- Holds the rollers that keep a saw blade (20 x 0.9 mm) upright beside the cut. Heights are from the blade's back edge, sideways from its middle plane, lengths from the side rollers toward the drive wheel.
- Side rollers hang below on two stems, 10 mm to each side: one fixed, 7 mm; one 6 mm, eccentric by 0.4 mm, which must lock after setting.
- Back roller: 607 bearing (7 x 19 x 6 mm) with a 1 mm washer on each side, rolling on the blade's back at 23 mm.
- Bow: flat seat 34 mm to one side; two M6 screws at 22 and 36 mm, 26 mm high.
- Brush bracket and sheet guard attach with M6 screws. Bracket: one, in the end face at 42 mm, 20 mm toward the bow's seat and 11 mm high. Guard: two, in the side away from the seat, 16 mm from the blade's middle plane, at 35 mm, 24 and 37 mm high.
- Coolant arrives by a G1/8 hose tail from above.
- Side load: 100 N at the rollers.
- 2,000 a year.

All the rollers must sit true to one seat, so I make the head as a single block, milled from C45 bar in two set-ups, with the cross holes drilled in a jig.

A body 30 mm long and 50 mm wide reaches from the bow's seat past the blade. A lower nose, 24 mm high, carries the two stems. The 100 N act 36 mm below the fixing screws and 29 mm beside their middle. That makes 3.6 and 2.9 N m, which is little for two M6 threads 16 mm deep.

The back roller runs in a slot 8.1 mm wide, just enough for the bearing and its washers, on a 7 mm pin across it. Coolant enters at the top and falls through a 5 mm bore into this same slot, so it wets roller and blade without a nozzle. Two M4 set screws from the nose lock the eccentric stem. Threads in the end and the far side take brush bracket and guard. The block is blackened.

CAD program (CadQuery, mm):

```python
"""Rear guide head.

The origin lies over the side rollers in the blade's middle plane, 13 mm above the blade's back edge;
x runs toward the drive wheel, y away from the bow's seat, z up.
"""

import cadquery as cq

BEARING = {607: (7, 19, 6)}
G18 = 9.73
BLADE_W = 20
BLADE_T = 0.9
BLADE_MID = -23
ROLLER_GAP = 0.04
BACK_ROLLER_AT = 23
GUIDE_SCREW_AT, GUIDE_SCREW_W, GUIDE_L, GUIDE_TOP = (22, 36), 13, 42, 35
BAR_Y = -34

ROLLER_Y = BEARING[607][1] / 2 + (BLADE_T + ROLLER_GAP) / 2
BACK_ROLLER_W = BLADE_MID + BLADE_W / 2 + BEARING[607][1] / 2 + 0.03
ECCENTRIC, HEAD_W, ROLLER_SCREW_W = 0.4, (-12, 12), (-6, 6)
BRUSH_SCREW_YW, REAR_GUARD_SCREW_UW = (-20, -2), [(35, 11), (35, 24)]
BACK_WASHER = (7.1, 9.525, 1)  # one on each side of a back roller's inner ring, so that the outer ring runs free of the cheeks
HEAD_STEP, HEAD_NOSE, HEAD_BACK = 12, -12, 16
ROLLER_SLOT = (13, BEARING[607][2] / 2 + BACK_WASHER[2] + 0.05, BACK_ROLLER_W + 11)
GUIDE_THREAD_L, END_THREAD_L, COOLANT_BORE, TAIL_THREAD_L = 16, 11, 5, 9

reach, half, top = ROLLER_SLOT
bottom, shoulder = HEAD_W
thickness = shoulder - bottom

head = (
    cq.Workplane("XY", origin=(0, 0, bottom))
    .polyline([
        (HEAD_NOSE, -14), (-6, -20), (HEAD_STEP, -20), (HEAD_STEP, BAR_Y), (GUIDE_L, BAR_Y),
        (GUIDE_L, HEAD_BACK), (18, HEAD_BACK), (14, 20), (-6, 20), (HEAD_NOSE, 14),
    ])
    .close()
    .extrude(thickness)
    .edges("|Z")
    .edges(
        cq.selectors.NearestToPointSelector((HEAD_STEP, -20, 0))
        + cq.selectors.NearestToPointSelector((18, HEAD_BACK, 0))
    )
    .fillet(5)
)

body = cq.Workplane("XY", origin=(HEAD_STEP, BAR_Y, shoulder)).box(
    GUIDE_L - HEAD_STEP, HEAD_BACK - BAR_Y, GUIDE_TOP - shoulder, centered=False
)
head = head.union(body)

roller_slot = (
    cq.Workplane("XY", origin=(BACK_ROLLER_AT, 0, bottom))
    .box(2 * reach, 2 * half, top - bottom, centered=(True, True, False))
    .edges("|Z")
    .fillet(half - 0.05)
)
head = head.cut(roller_slot)

back_roller_hole = (
    cq.Workplane("XZ", origin=(0, HEAD_BACK + 1, 0))
    .center(BACK_ROLLER_AT, BACK_ROLLER_W)
    .circle(BEARING[607][0] / 2)
    .extrude(HEAD_BACK + 1 - BAR_Y)
)
head = head.cut(back_roller_hole)

roller_holes = (
    cq.Workplane("XY", origin=(0, 0, bottom))
    .moveTo(0, -ROLLER_Y)
    .circle(BEARING[607][0] / 2)
    .moveTo(ECCENTRIC, ROLLER_Y)
    .circle(6 / 2)
    .extrude(thickness)
)
head = head.cut(roller_holes)

guide_screws = (
    cq.Workplane("XZ", origin=(0, BAR_Y + GUIDE_THREAD_L, 0))
    .pushPoints([(u, GUIDE_SCREW_W) for u in GUIDE_SCREW_AT])
    .circle(6 / 2)
    .extrude(GUIDE_THREAD_L)
)
head = head.cut(guide_screws)

# coolant runs down to the blade
coolant = (
    cq.Workplane("XY", origin=(BACK_ROLLER_AT, 0, 0))
    .circle(COOLANT_BORE / 2)
    .extrude(GUIDE_TOP - TAIL_THREAD_L)
    .faces(">Z")
    .workplane()
    .circle(G18 / 2)
    .extrude(TAIL_THREAD_L)
)
head = head.cut(coolant)

roller_screws = (
    cq.Workplane("YZ", origin=(HEAD_NOSE, 0, 0))
    .pushPoints([(ROLLER_Y, w) for w in ROLLER_SCREW_W])
    .circle(4 / 2)
    .extrude(-HEAD_NOSE)
)
head = head.cut(roller_screws)

brush_screw = (
    cq.Workplane("YZ", origin=(GUIDE_L - END_THREAD_L, 0, 0))
    .center(*BRUSH_SCREW_YW)
    .circle(6 / 2)
    .extrude(END_THREAD_L)
)
head = head.cut(brush_screw)

rear_guard_screws = (
    cq.Workplane("XZ", origin=(0, HEAD_BACK, 0))
    .pushPoints(REAR_GUARD_SCREW_UW)
    .circle(6 / 2)
    .extrude(END_THREAD_L)
)
head = head.cut(rear_guard_screws)

result = head
```
